Wires come up through a turning tube in a robot joint and plug into a fixed circuit board above it. The joint turns a full turn either way, and that twist must stop at the board, before it loosens the plugs. Design the piece that does this; we need 900 a year.

The board is 1.6 mm thick with a round hole of 15.4 mm, centred on the tube. The tube's liner ends 0.8 mm under the board and turns, so nothing may touch it.

Three strands stand in a row at 3.3 mm pitch: two power wires of 2.6 mm, at y 0 and 3.3, and a bundle of signal cores of 2.3 mm at y −3.3. They must be free to slide about 2 mm lengthwise as they twist. Above the board the power wires bend off toward −x and the signal cores toward +x. Their insulation mustn't chafe. Their plugs are already on when this piece is fitted.

A soft grommet in the board's own hole needs no screws and has no hard edge for the insulation, so I press it in silicone. It is 15.8 mm across, which squeezes it 0.2 mm a side. Two ears, 0.8 mm thick, rest on the board and keep it from dropping onto the tube. Its underside is flush with the board's, so the 0.8 mm gap stays open.

One stepped slot holds the strands, free to slide. It reaches from x −5.3 to 1.65 at the power wires and from x −1.65 to 5.3 at the signal cores, which gives each its own way to bend off. Its steps stop the row of three, but alone they don't stop the power pair. Its two wires need 5.2 mm to turn round each other, and their part of the slot is 6.95 by 6.6 mm, so without more they would still carry twist to their plug. A web 0.7 mm thick therefore stands between them, at y 1.65, right across from x −5.3 to 1.65 and as high as the tops of the ears. It leaves each wire 2.95 mm, enough for one of 2.6 mm to slide but not for two to pass. A knife cut through the rim to each side of that web lets the wires in with their plugs on. The squeeze alone is too little to keep the grommet from turning in its round hole, so I also bond it to the board with neutral-cure silicone, under the ears and round its upper edge. None may get into the slot, and the joint stays still until it has cured. Changing the board or the wires then takes a new grommet. The floor is 1.2 mm thick, and about the same is left as a rim round the slot.

CAD program (CadQuery, mm):

```python
"""Large cable holder. A grommet, bonded in the board's hole. The power pair and the signal cores slide in its slot, where a web keeps the power pair from turning. z = 0 is the board's underside."""

import cadquery as cq

GROMMET_SQUEEZE = 0.2
BOARD_THICK = 1.6

board_hole_r = 7.7
holder_wall, holder_ear, slot_reach = 1.2, 0.8, 5.3  # the cable holder
wire_d, wire_pitch = 2.6, 3.3

outer, bore, p = board_hole_r + GROMMET_SQUEEZE, board_hole_r - holder_wall, wire_pitch

# without the two knife cuts that let the wires in
holder = (
    cq.Workplane("XZ")
    .polyline([
        (0, 0), (outer - 0.3, 0), (outer, 0.3), (outer, BOARD_THICK),
        (bore, BOARD_THICK), (bore, holder_wall), (0, holder_wall),
    ])
    .close()
    .revolve(360, (0, 0, 0), (0, 1, 0))
)

# two ears rest on the board
ears = (
    cq.Workplane("XY", origin=(0, 0, BOARD_THICK))
    .pushPoints([(0, outer), (0, -outer)])
    .rect(3 * holder_wall, 2 * holder_wall)
    .extrude(holder_ear)
)
holder = holder.union(ears)

# the power pair bends off to one side, the signal cores to the other
slot = cq.Workplane("XY").rect(p, 2 * p).extrude(BOARD_THICK)
for side, y, wide in ((-1, p / 2, 2 * p), (1, -p, p + 0.2)):
    slot = slot.union(
        cq.Workplane("XY")
        .center(side * (slot_reach - p / 2) / 2, y)
        .rect(slot_reach + p / 2, wide)
        .extrude(BOARD_THICK)
        .edges("|Z")
        .fillet(0.45 * p)
    )
holder = holder.cut(slot)

# the web fills the gap between the two power wires
web = (
    cq.Workplane("XY")
    .center((p / 2 - slot_reach) / 2, p / 2)
    .rect(slot_reach + p / 2, p - wire_d)
    .extrude(BOARD_THICK + holder_ear)
)

result = holder.union(web)
```
